In a robot's hub, a gearmotor drives a screw through two idlers. This part holds the motor over the gears. Places are (across, up) in mm from the hub's axis; heights are from the hub's flat floor.

- Motor: 26 mm across, axis (−14.3, 32.8), face at height 14.5, 14 mm pilot, four M3 threads on a 20 mm circle. Peak torque 6.2 N m.
- Idler pins: 10 mm, at (−14.3, −13.5) and (−16.3, 9.4), standing 13 high.
- All gears reach height 9. Over the teeth, the motor's is 26 mm across, the idlers are 25 mm, and the screw's, at (0, −34), is 29 mm. The motor's has a 13 mm boss up to 12.
- The idlers must not climb off their pins.
- Floor: M4 threads at (8, 36) and (20, −6); a 16 mm lead hole at (10, 6).
- Room: ±30 across, 47 up, with 10 mm upper corners. Keep clear of a 20 mm boss at (0, −34) and 19 mm bars at (±24, −34).
- 40 a year.

The motor must stand above its own gears, yet the floor is free only on one side of them. So the plate is an L: a solid foot on the free side, and a 5 mm web that reaches over the train. It is milled from one block of 6061-T6, which keeps foot and motor face parallel.

The web's underside is at 9.5 mm, 0.5 mm above the gears, so it also shuts the idlers in. The M3 motor screws are countersunk from that side, because a raised head would touch the gears.

The idler pins enter blind holes of 10.03 mm in the web by 3.5 mm. They locate the plate, and therefore the motor mesh, and the web supports their free ends. Two M4 screws in 4.5 mm deep counterbores only clamp the foot.

The 14 mm bore takes the motor's pilot and lets the gear's boss pass. A 16 mm hole through the foot, with a 1 mm chamfer, leads the cables on. The outline keeps 1 mm from the side wall and the ceiling.

The model, in CadQuery:

```python
"""Lift motor plate. It stands on the hub's floor, and its web reaches over the gears. The idlers' pins locate it, and it shuts them in.

The floor lies at x = -112, and heights grow from it toward -x. y is across and z is up, from the hub's axis."""

from math import cos, radians, sin
import cadquery as cq

CLEAR = {2: 2.4, 3: 3.4, 4: 4.5, 5: 5.5, 6: 6.6, 8: 9}  # ISO 273 medium
SINK = {2: 4.3, 3: 6.5, 4: 8, 5: 9.5, 6: 11}  # counterbores for ISO 4762
HUB_R = 62
HUB_FLOOR = -112
HUB_ROOM_Y = 30
HUB_ROOM_TOP = 47
LEVER = 34
LIFT_M = 1
LIFT_TEETH = 24
LIFT_IDLER_TEETH = 23
SCREW_TEETH = 27
LIFT_LEANS = (-35, -5, 5)
LIFT_PIN = (10, 20, 7)
LIFT_FACE, LIFT_WEB, LIFT_SCREW_SEAT, LIFT_SCREWS = -126.5, 5, -122, [(8, 36), (20, -6)]  # the lift motor's plate
LEAD_HOLE = (10, 6)
LEAD_HOLE_D = 16
MOTOR_CIRCLE = 10
MOTOR_PILOT = 14


def polar(r, angle):
    return r * cos(radians(angle)), r * sin(radians(angle))


def lift_train():
    """The gears from the lead screw up to the motor, each as (y, z)."""
    teeth, gears = (SCREW_TEETH, LIFT_IDLER_TEETH, LIFT_IDLER_TEETH, LIFT_TEETH), [(0, -LEVER)]
    for lean, before, here in zip(LIFT_LEANS, teeth, teeth[1:]):
        (y, z), (dz, dy) = gears[-1], polar(LIFT_M * (before + here) / 2, lean)
        gears.append((y + dy, z + dz))
    return gears


_, *LIFT_IDLERS, LIFT_AXIS = lift_train()

left, top, web = 1 - HUB_ROOM_Y, HUB_ROOM_TOP - 1, LIFT_FACE + LIFT_WEB
web_plane = cq.Workplane("YZ", origin=(web, 0, 0))
face_plane = cq.Workplane("ZY", origin=(LIFT_FACE, 0, 0))  # local x is z, local y is y

part = (
    cq.Workplane("YZ", origin=(LIFT_FACE, 0, 0))
    .polyline([(left, -21.5), (-10, -21.5), (2, -12), (26, -12), (26, 12), (14, top), (left, top)])
    .close()
    .extrude(HUB_FLOOR - LIFT_FACE)
    .edges("|X and (not (<Y and >Z))")
    .fillet(6)
    .edges("|X and <Y and >Z")
    .fillet(9)
)
part = part.cut(
    cq.Workplane("XY")
    .box(HUB_R, HUB_R, 2 * HUB_R, centered=(False, False, True))
    .translate((web, -HUB_R, 0))
)

# the motor's pilot and its screws, countersunk for ISO 10642
part = part.copyWorkplane(web_plane).pushPoints([LIFT_AXIS]).hole(MOTOR_PILOT)
part = (
    part.copyWorkplane(web_plane)
    .center(*LIFT_AXIS)
    .polarArray(MOTOR_CIRCLE, 45, 360, 4)
    .cskHole(CLEAR[3], 2 * 1.12 * 3, 90)
)

# the idlers' pins
part = (
    part.copyWorkplane(web_plane)
    .pushPoints(LIFT_IDLERS)
    .hole(LIFT_PIN[0] + 0.03, LIFT_PIN[1] - LIFT_PIN[2] - (HUB_FLOOR - web) + 0.2)
)

# the lead hole, with a lead-in of 1
part = (
    part.copyWorkplane(face_plane)
    .pushPoints([(LEAD_HOLE[1], LEAD_HOLE[0])])
    .cskHole(LEAD_HOLE_D, LEAD_HOLE_D + 2, 90)
)

# the plate's own screws
part = (
    part.copyWorkplane(face_plane)
    .pushPoints([(z, y) for y, z in LIFT_SCREWS])
    .cboreHole(CLEAR[4], SINK[4], LIFT_SCREW_SEAT - LIFT_FACE)
)

result = part
```
